At the rear of a motor, one screw clamps two bearings and a sleeve onto a shaft, with 1.4 kN. This part passes that force from the screw to the last bearing.

Take the bearing's rear face as zero. The shaft is 6 in diameter and ends 0.5 below zero, with an M3 thread in its end. The bearing's inner ring runs from 6 to 10.2 diameter. Its outer ring and shield stand still and must not be touched. The screw is M3 x 8 with a 90° countersunk head of 6.7. The motor's rear face is 2 mm above zero, with a 13 mm hole round the shaft, and nothing that turns may stand out of it. Speed is up to 1,650 rpm in both directions. One each, 2,000 a year.

Two millimetres of height have to hold both washer and screw head, so the head is sunk flush. Its 90° cone from 6.7 down to a 3.4 mm hole is 1.65 deep, and a thickness of 1.8 holds all of it and stays 0.2 inside the motor's rear face.

The cone also centres the washer, which has no other register, so it runs true at speed.

The outside is 9 mm. That presses on the inner ring from 6 to 9, about 35 mm², at some 40 MPa, and stays inside the ring's 10.2 mm edge. Because the shaft stops 0.5 short, the washer clamps the bearing and never bottoms on the shaft.

It is turned from free-cutting steel bar in one chucking and parted off with its seat finished by the blade. Then it is tumbled to take off the burrs and blackened.

The part in CadQuery (millimetres):

```python
"""End washer. Its screw centres it, and clamps both inner rings and the sleeve against the shaft's shoulder."""

import cadquery as cq

CLEAR = {1.6: 1.8, 2: 2.4, 3: 3.4, 4: 4.5}
WASHER_D = 9
WASHER_T = 1.8
SUNK_HEAD = 6.7

result = (
    cq.Workplane("XY")
    .circle(WASHER_D / 2)
    .extrude(WASHER_T)
    .faces(">Z")
    .workplane()
    .cskHole(CLEAR[3], SUNK_HEAD, 90)
)
```
